This housing holds the motor of a robot's wrist joint and hangs from a ledge in the link. Three go into each arm, 600 a year.

Take the front face, where an end shield lands, as zero and measure rearward. The shield's spigot is 60 mm across and 2.5 mm long. The link's ledge is at 5 mm, with a 65 mm bore, at the bottom of an 80 mm counterbore that takes the flange. Eight M3 screws, 15° either side of each axis, clamp gear, shield and housing to it; four more, at 45° between the axes, hold the cartridge together. They and a 3 mm dowel at 0° lie on a 72 mm circle.

The stator is 59.96 mm across, from 8.5 to 16.5 mm, with windings 5 mm longer at each end. The rear bearing, 20 × 32 × 7 mm, begins at 22.5 mm and has a 1.2 mm wave washer behind it. The brake lands at 28.5 mm: three M3 screws on a 54 mm circle at 90°, 210° and 330°, anticlockwise seen from the front, a 38.1 mm recess 4.5 mm deep. Motor leads leave at 0°, 25.5 mm out. Joint torque peaks at 40 Nm.

Stator and rear bearing must run true to each other, so both seats are turned in one piece of 6061-T6, which also leads the motor's heat to the link.

The stator slides into a 60 mm bore against a shoulder at 16.5 mm and is bonded. Behind it the bore narrows to 57 mm, and the floor starts 1 mm past the windings. The wall is 2.5 mm, all that the link's 65 mm bore leaves.

The 6 mm floor is too thin for bearing and washer. A boss 38 mm across carries the seat 4 mm further back, into the brake's recess. The bearing's bore is 32.02 mm, so it slides and the washer can preload it.

The joint's torque passes through the 5 mm flange, not the thin wall: 40 / (8 × 0.036) = 139 N at each mounting screw. The four screw holes at 45° are tapped. The floor has three tapped holes for the brake and a 5 mm hole for the leads.

The model, in build123d:

```python
"""Motor housing 17. Its front face lies at z = -28, and its rear is toward -Z."""

from dataclasses import dataclass
from functools import cache
from build123d import *

LEAD_IN = 0.5
SLIP = 0.04  # play of a pilot, and of a seat that is bonded with retaining compound
CLOSE = 0.02
CLEARANCE = {2.5: 2.9, 3: 3.4, 4: 4.5, 5: 5.5, 6: 6.6, 8: 9}


@dataclass(frozen=True)
class Size:
    """One size of joint."""

    name: int
    shell: float  # across the links
    band: float  # from the running gap to the far edge of the rubber band
    disc: float  # torque disc: rim, bore of the rim, outside of the windows, hub, spoke width, screw circle
    rim_bore: float
    window: float
    hub: float
    spoke: float
    hub_circle: float
    hub_screw: tuple
    rim_screw: tuple
    rim_pin: tuple
    flange: float  # gear: flange, screw circle, output bearing, toothed ring, flexible cup
    circle: float
    mount_screw: tuple
    tie_screw: tuple
    nose: float
    nose_length: float
    spline_length: float
    cup: float
    stator: float  # motor: outside, rotor, length of the iron
    rotor: float
    stack: float
    journal: float  # rotor shaft; outside of its bearings and its seal
    bearing: float
    brake: float
    lining: float
    brake_length: float
    brake_screw: tuple
    ledge: float  # thickness of the ledge in the link
    motor: tuple  # rated and peak torque, peak current; at full speed each winding gives under 40 V
    holding: float  # torque of the brake: over 1.5 times the load, and under the gear's repeated peak

    housing = property(lambda s: s.stator + 5)
    pilot = property(lambda s: s.cup + 14)
    skirt = property(lambda s: s.shell - 2 * BAND_SEAT)
    brake_circle = property(lambda s: s.brake - 8)
    z_rim_screw = property(lambda s: s.band / 2 + 0.25)
    z_slot = property(lambda s: s.z_rim_screw + s.rim_pin[0] / 2 + 0.5)
    z_spline = property(lambda s: Z_OUTPUT - 1 - s.nose_length)
    z_gear = property(lambda s: s.z_spline - s.spline_length)
    z_flange = property(lambda s: s.z_gear - SHIELD_PLATE)
    z_ledge = property(lambda s: s.z_flange - HOUSING_FLANGE)
    z_stack = property(lambda s: s.z_flange - BEARING_WIDTH - 1.5)
    z_stack_end = property(lambda s: s.z_stack - s.stack)
    z_floor = property(lambda s: s.z_stack_end - END_TURN - 1)
    z_back = property(lambda s: s.z_floor - HOUSING_FLOOR)
    z_brake = property(lambda s: s.z_back - s.brake_length)
    z_shaft_end = property(lambda s: s.z_brake - SHAFT_END)
    z_board = property(lambda s: s.z_brake - BOARD_STUD)


SMALL = Size(17, shell=90, band=10, disc=76, rim_bore=65, window=61, hub=42, spoke=8, hub_circle=29, hub_screw=(4, 12), rim_screw=(3, 10), rim_pin=(3, 8),
             flange=79, circle=72, mount_screw=(3, 25), tie_screw=(3, 18), nose=63, nose_length=26, spline_length=10, cup=42,
             stator=60, rotor=36, stack=8, journal=20, bearing=32, brake=62, lining=42, brake_length=11, brake_screw=(3, 12), ledge=8,
             motor=(0.35, 0.5, 5), holding=0.35)
BAND_SEAT = 2
Z_OUTPUT = 12.5
SHIELD_PLATE, HOUSING_FLANGE, HOUSING_FLOOR, BEARING_BOSS = 3.5, 5, 6, 4
BEARING_WIDTH = 7
WASHER_ROOM = 1.2
END_TURN = 5
SHAFT_END = 2
DOWEL_LOOSE = 3.05
BOARD_STUD = 13
MOUNT_ANGLES = [a for a in range(15, 360, 30) if a % 90 != 45]
TIE_ANGLES = range(45, 360, 90)
BRAKE_ANGLES = (90, 210, 330)
MOTOR_LEAD_ANGLE = 0
MOTOR_LEAD_HOLE = 5


def polar(d, angles, z=0):
    """Places on a circle of diameter d."""
    return [Rot(0, 0, a) * Pos(d / 2, 0, z) for a in angles]


def corners(profile):
    """The (radius, z) corners of a profile of (diameter, z) or (diameter, z, chamfer)."""
    points = [Vector(p[0] / 2, p[1]) for p in profile]
    out = []
    for k, (p, given) in enumerate(zip(points, profile)):
        neighbours = (points[k - 1], points[(k + 1) % len(points)])
        out += [p + (n - p).normalized() * given[2] for n in neighbours] if len(given) > 2 else [p]
    return [(round(p.X, 4), round(p.Y, 4)) for p in out]


def half_section(*profile):
    """The sketch of a piece that is revolved about Z."""
    with BuildSketch(Plane.XZ) as sketch:
        Polygon(*corners(profile), align=None)
    return sketch.sketch


def turned(*profile):
    """A revolved body that shapes a larger piece."""
    with BuildPart() as body:
        revolve(half_section(*profile), Axis.Z)
    return body.part


def drilled(places, d, depth, sink=0, recess=None):
    """Holes that go down from their places, with a countersink or a counterbore (diameter, depth)."""
    mouth = [(sink, 4), (sink, 0), (d, (d - sink) / 2)] if sink else [(recess[0], 40), (recess[0], -recess[1]), (d, -recess[1])] if recess else [(d, 0)]
    tool = turned((0, mouth[0][1]), *mouth, (d, -depth), (0, -depth))
    return [place * tool for place in places]


def housing_profile(s):
    seat, boss, end = s.z_floor - BEARING_WIDTH - WASHER_ROOM, s.bearing + 6, s.z_back - BEARING_BOSS
    return [(s.stator, s.z_flange, LEAD_IN), (s.flange, s.z_flange, LEAD_IN),
            (s.flange, s.z_ledge, LEAD_IN), (s.housing - SLIP, s.z_ledge), (s.housing - SLIP, s.z_back, 1),
            (boss, s.z_back), (boss, end, LEAD_IN), (s.journal + 5, end), (s.journal + 5, seat),
            (s.bearing + CLOSE, seat), (s.bearing + CLOSE, s.z_floor, LEAD_IN),
            (s.stator - 3, s.z_floor), (s.stator - 3, s.z_stack_end), (s.stator, s.z_stack_end)]


@cache
def make_motor_housing(s):
    with BuildPart() as housing:
        revolve(half_section(*housing_profile(s)), Axis.Z)
        add(drilled(polar(s.circle, MOUNT_ANGLES, s.z_flange), CLEARANCE[s.mount_screw[0]], HOUSING_FLANGE), mode=Mode.SUBTRACT)
        add(drilled(polar(s.circle, TIE_ANGLES, s.z_flange), s.tie_screw[0], HOUSING_FLANGE), mode=Mode.SUBTRACT)
        add(drilled(polar(s.circle, [0], s.z_flange), DOWEL_LOOSE, HOUSING_FLANGE), mode=Mode.SUBTRACT)
        add(drilled(polar(s.brake_circle, BRAKE_ANGLES, s.z_floor), s.brake_screw[0], HOUSING_FLOOR), mode=Mode.SUBTRACT)
        add(drilled(polar(motor_lead_circle(s), [MOTOR_LEAD_ANGLE], s.z_floor), MOTOR_LEAD_HOLE, HOUSING_FLOOR), mode=Mode.SUBTRACT)
    return housing.part


def motor_lead_circle(s):
    return s.stator - 9


result = make_motor_housing(SMALL)
```
